If a powered wheelchair tips back on a ramp, a small wheel behind each drive wheel catches it. This arm carries one such wheel.

- Datum: the small wheel's axle.
- It is fixed to the flat inner face of a gear case by two M6 screws: one 138.0 mm ahead of the axle and 22.8 above, the other 74.4 ahead and 52.2 above.
- The wheel, 50 x 24 mm, turns on an 8 mm shoulder screw whose M6 end passes through the arm to a nut. It runs on the arm's inner side, 0.5 mm from it.
- Load: the loaded chair weighs 1,850 N. If half of it comes down on the two small wheels, each takes about 460 N; allow 500 N upward.
- The chair is carried by hand, so mass counts.
- Outdoors, near the ground. 6,000 a year, the same for left and right.

Two screws and an axle in parallel planes ask for nothing more than a flat plate. Cut from S355 and left unbent, one piece serves both sides.

The outline is a triangle that wraps the three holes with 10 and 11 mm radii. It is deepest toward the screws, where the bending moment grows.

Thickness follows from twist, not from bending. The wheel's middle lies 15 mm beside the plate's, so 500 N twists it with 7.5 N m. In 5 mm plate, with about 16 mm of metal left beside the rear window, that gives some 70 MPa. Stress falls with the square of the thickness, so 3 mm would see about 190 MPa, and would twist more than four times as far.

Three windows take out metal between the edges, which carry the bending. The screw holes are 6.6 mm; the axle's is 6.1 mm, so that the wheel stays square.

The model, in build123d:

```python
"""Anti-tip arm."""

import math
from functools import cache
from build123d import *

def polar(centre, radius, angle):
    return (centre[0] + radius * math.cos(math.radians(angle)), centre[1] + radius * math.sin(math.radians(angle)))


def eye(centre, radius):
    """In an outline: an arc about a centre. Every other entry is a corner, (x, y, its radius)."""
    return (*centre, radius, "eye")


def hole(at, along, d, depth, **more):
    """A hole from its mouth; depth is that of its full diameter."""
    return dict(at=tuple(at), along=tuple(along), d=d, depth=depth, **more)


DOWN = (0, 0, -1)
CLEAR = {3: 3.4, 4: 4.5, 5: 5.5, 6: 6.6, 8: 9}
WHEEL_R = 127
REAR_AXLE = (620, WHEEL_R)
MODULE_2 = 1.25
PINION = 17
GEAR = 68
LAY_AT = 5
LAY_AXIS = polar(REAR_AXLE, MODULE_2 * (PINION + GEAR) / 2, LAY_AT)
CASE_SCREWS = [polar(REAR_AXLE, 54, -55), polar(LAY_AXIS, 46, -25), polar(LAY_AXIS, 46.5, 36), polar(REAR_AXLE, 56, 108), polar(REAR_AXLE, 54, 176), polar(REAR_AXLE, 54, -116)]
TIP_AXLE = (789, 60)
TIP_T = 5
TIP_ARM = [eye(CASE_SCREWS[0], 10), eye(TIP_AXLE, 11), (732, 86, 40), eye(CASE_SCREWS[1], 10)]
TIP_WINDOWS = [[(662, 80, 2.5), (720, 69.5, 5), (708, 107, 4), (663, 87, 2.5)], [(729, 68, 2.5), (740, 66, 2.5), (750, 73, 2), (727, 81, 2.5)], [(749, 63, 2), (777, 58, 3), (777, 65, 3), (760, 69.5, 2.5)]]


def outline(points, inset=0.0, least=0.4):
    """The wire of lines and tangent arcs that runs counter-clockwise through corners and round eyes, moved inward by inset."""
    count, centres = len(points), [Vector(p[0], p[1]) for p in points]
    radii = [p[2] if len(p) > 3 else 0 for p in points]
    runs = []
    for i in range(count):
        step = centres[(i + 1) % count] - centres[i]
        way = step.normalized().rotate(Axis.Z, -math.degrees(math.asin((radii[(i + 1) % count] - radii[i]) / step.length)))
        runs.append((way, Vector(way.Y, -way.X), step.dot(way)))
    turns = [math.atan2(runs[i - 1][0].cross(runs[i][0]).Z, runs[i - 1][0].dot(runs[i][0])) for i in range(count)]
    wanted = [0 if radii[i] else points[i][2] * math.tan(abs(turns[i]) / 2) for i in range(count)]
    room = [0.96 * runs[i][2] / max(wanted[i] + wanted[(i + 1) % count], 1e-9) for i in range(count)]
    arcs = []
    for i in range(count):
        (before, out_before, _), (after, out_after, _) = runs[i - 1], runs[i]
        if radii[i]:
            centre, radius = centres[i], radii[i] - inset
        else:
            sign = math.copysign(1, turns[i])
            radius = sign * max(points[i][2] * min(1, room[i - 1], room[i]) - sign * inset, least if sign > 0 else 0.4)
            centre = centres[i] - (out_before + out_after) * ((inset + radius) / (1 + out_before.dot(out_after)))
        arcs.append((centre + out_before * radius, before, centre + out_after * radius))
    edges = []
    for i, (start, way, end) in enumerate(arcs):
        edges += [Edge.make_tangent_arc(start, way, end), Edge.make_line(end, arcs[(i + 1) % count][0])]
    return Wire(edges)


def plate(points, low, high, inset=0.0):
    return Solid.extrude(Face(Pos(0, 0, low) * outline(points, inset)), (0, 0, high - low))


def turned(profile, angle=360):
    """A profile of (radius, z), turned about Z."""
    return Solid.revolve(Face(Wire.make_polygon([(r, 0, z) for r, z in profile])), angle, Axis.Z)


def bores(holes):
    """What these holes take away."""
    solids = []
    for h in holes:
        r, deep = h.get("ream", h["d"]) / 2, h["depth"]
        mouth = h.get("tap", 2 * r) / 2
        sink = max(h.get("countersink", 0) / 2 - mouth, 0)
        profile = [(0, -1), (mouth + sink, -1), *([(mouth + sink, 0), (mouth, sink)] if sink else [])]
        if "tap" in h:
            profile += [(mouth, h["tap_depth"]), (r, h["tap_depth"])]
        if "ream" in h:
            profile += [(r, deep - 0.5), (h["d"] / 2, deep - 0.5)]
        if h.get("cored"):
            profile += [(r - deep * math.tan(math.radians(h.get("draft", 0))), deep), (0, deep)]
        else:
            profile += [(h["d"] / 2, deep), (0, deep if h.get("flat") else deep + 0.3 * h["d"])]
        solids.append(Plane(h["at"], z_dir=h["along"]) * turned(profile))
    return solids


def shaft(profile, bore=0):
    """A turned piece from its outside, (radius, z)."""
    return turned([(bore / 2, profile[0][1]), *profile, (bore / 2, profile[-1][1])])


def ring(outside, inside, low, high):
    return shaft([(outside / 2, low), (outside / 2, high)], inside)


def flat_piece(points, thick, datum, cut=(), holes=()):
    """A piece of plate, with cut holes (centre, diameter) or slots (outline) and drilled ones."""
    with BuildPart() as piece, Locations((-datum[0], -datum[1])):
        add(plate(points, 0, thick))
        if cut:
            add([plate(c, 0, thick) if isinstance(c, list) else Pos(*c[0]) * ring(c[1], 0, 0, thick) for c in cut], mode=Mode.SUBTRACT)
        if holes:
            add(bores(holes), mode=Mode.SUBTRACT)
    return piece.part


TIP_ARM_PLATE = (TIP_ARM, TIP_T, TIP_AXLE, [*[(p, CLEAR[6]) for p in CASE_SCREWS[:2]], *TIP_WINDOWS], [hole((*TIP_AXLE, TIP_T), DOWN, 6.1, TIP_T + 1)])


@cache
def make_anti_tip_arm():
    return flat_piece(*TIP_ARM_PLATE)


result = make_anti_tip_arm()
```
